Along the top and bottom of a shower's fixed pane, this seal holds the glass in its frame and keeps water from passing. The pane is 4 mm thick and 531 mm wide, may be cut up to 1.6 mm over or under size, must never touch metal, and should sit about 10 mm deep in a pocket 20 mm wide and 14 mm deep, whose side walls carry ridges 0.75, 5.75 and 10.75 mm below the mouth. Similar seals on the upright edges meet it at the corners, the whole is wetted daily with soapy water, and 20,000 a year are needed.

Glass that can't be trimmed needs room at its edge. The gasket is a U with a 2 mm floor, and on the floor stands a nib 1 mm thick and 2 mm high. It centres the pane and folds over under a large one, so the frame can still close.

I extrude it in TPE, which is soft enough to squeeze and needs no finishing. The slot is 2.8 mm wide for 4 mm glass, so it grips both faces. Three ribs on each side span 21.2 mm, and up to 22.4 mm once the glass has spread the slot. The 20 mm pocket thus presses them by up to 1.2 mm a side, exactly where the frame's ridges stand. Ribs take less force to press home than a solid block would.

A cap 24 mm wide covers the pocket's mouth. The ends are mitred to meet the upright seals, with an outer length of 539 mm: the pane plus 4 mm at each end.

The part in OpenSCAD (millimetres):

```openscad
// Panel rail gasket.

$fn = 96;

WALL = 1.5;
HALF = WALL / 2;
GLASS_T = 4;
POCKET_W = 20;
GLASS_BITE = 10;
GASKET_FLOOR = 2;
GASKET_WALL = 2.5;
GASKET_RIB = 2;
SQUEEZE = 0.6;
EDGE_GAP = 2;  // room all round a pane for the scatter of its cut size
NIB_T = 1;  // the gasket's nib that centres the pane
GASKET_BACK = EDGE_GAP + GASKET_FLOOR;
GASKET_DEPTH = GLASS_BITE + GASKET_BACK;
CAP_W = 24;
CAP_H = 2;
PANEL_FRAME = 64;
PANEL_W = 639;
RIDGES = 3;
RIDGE_PITCH = 5;
PANEL_GLASS = PANEL_W - 2 * (PANEL_FRAME - GLASS_BITE);
EPS = 0.01;

// A slot along x, centred; length is over its round ends.
module slot(length, d) {
    hull()
        for (side = [-1, 1])
            translate([side * (length - d) / 2, 0])
                circle(d = d);
}

// A profile along x, mitred at both ends; length is that of its outer edge.
module mitred_bar(length) {
    intersection() {
        rotate([90, 0, 90])
            linear_extrude(height = length + 2 * EPS, center = true)
                children();
        rotate([90, 0, 0])
            linear_extrude(height = 2 * CAP_W, center = true)
                polygon([
                    [-length / 2 - EPS, -EPS],
                    [length / 2 + EPS, -EPS],
                    [0, length / 2]
                ]);
    }
}

// An open U, a little tighter than the glass, with ribs that stand a little wider than the pocket.
module gasket_section() {
    slot_w = GLASS_T - 2 * SQUEEZE;
    cap_top = CAP_W / 2 - CAP_H / tan(60);
    nib_top = GASKET_BACK - NIB_T / 2;

    difference() {
        union() {
            // body
            translate([0, GASKET_DEPTH / 2])
                square([slot_w + 2 * GASKET_WALL, GASKET_DEPTH], center = true);
            // ribs
            for (ridge = [0 : RIDGES - 1])
                translate([0, GASKET_DEPTH - HALF - ridge * RIDGE_PITCH])
                    slot(POCKET_W + 2 * SQUEEZE, GASKET_RIB);
            // cap
            polygon([
                [-CAP_W / 2, GASKET_DEPTH],
                [CAP_W / 2, GASKET_DEPTH],
                [cap_top, GASKET_DEPTH + CAP_H],
                [-cap_top, GASKET_DEPTH + CAP_H]
            ]);
        }
        // groove
        translate([0, GASKET_FLOOR + (GASKET_DEPTH + CAP_H) / 2])
            square([slot_w, GASKET_DEPTH + CAP_H], center = true);
    }
    // The pane's edge stands on this nib, which folds over under a large pane
    translate([0, (GASKET_FLOOR + nib_top) / 2])
        rotate(90)
            slot(nib_top - GASKET_FLOOR + NIB_T, NIB_T);
}

module make_gasket(glass_edge) {
    mitred_bar(glass_edge + 2 * GASKET_BACK)
        gasket_section();
}

make_gasket(PANEL_GLASS);
```
